A lamp's wiring chamber is closed by a cap whose shoulder comes down on the rim of a cast plate, and the joint must keep out hose jets and dust at -20 to 60 °C. The rim is 4 mm wide and flat but for a 0.8 mm root radius; it surrounds a 4 mm high rib with half-corners (40.8, 7.2), (54.9, 32.1), (55.7, 48.3), (41.1, 75.1), (23.8, 80.8), rounded by 2.5, 4.8, 4.8, 4.8 and 7.8 mm. When the cap reaches its stops the gap is 2.6 mm, but casting tolerances can shift that by 0.7 mm either way, and the cap is fitted by hand, sometimes from below; 10,000 seals are needed a year.

The gap can be anything from 1.9 to 3.3 mm. Solid rubber would go slack at one end of that range or stall the cap at the other. Closed-cell silicone sponge tolerates it: 4 mm thick, it is squeezed 35% as drawn and 17 to 52% at the extremes.

The ring is 4 mm wide, the full width of the rim, and its inner edge fits round the rib. The rib places it, and a self-adhesive back holds it there while the cap is offered up.

It is cut in one piece from sheet on a steel-rule die, so there is no joint to leak. Width equals thickness, which keeps the narrow ring stable under the knife.

The part in FreeCAD (millimetres):

```python
"""Cap gasket."""

import FreeCAD as App
import Part
from FreeCAD import Vector

HALF_WIDTH, HEIGHT = 63, 88
CORNERS = [(45, 0), (62, 30), (HALF_WIDTH, 50), (46, 81), (25, HEIGHT)]  # one side of the cap's mouth
CORNER_RADII, LEAST_RADIUS = [5, 12, 12, 12, 15], 2.5
GASKET = 4
GASKET_WIDTH = 4
RIB_INSET = 7.2


def both_sides(half):
    """The places of one side, then their mirror images, in order round the section."""
    return [*half, *((-y, h) for y, h in reversed(half))]


def outline(inset):
    """The faceted section, so far inside the cap's mouth, as thick as the gasket."""
    points = [Vector(x, y, 0) for x, y in both_sides(CORNERS)]
    mouth = Part.Face(Part.makePolygon(points + points[:1]))
    section = mouth.makeOffset2D(-inset, join=2).extrude(Vector(0, 0, GASKET))
    for (x, y), radius in zip(both_sides(CORNERS), CORNER_RADII + CORNER_RADII[::-1]):
        corner = Vector(x, y, GASKET / 2)
        edge = min(section.Edges, key=lambda e: e.CenterOfMass.distanceToPoint(corner))
        section = section.makeFillet(max(radius - inset, LEAST_RADIUS), [edge])
    return section


# It fits round the inner plate's rib and is stuck to the rim outside it
result = outline(RIB_INSET - GASKET_WIDTH).cut(outline(RIB_INSET))
Part.show(result)
```
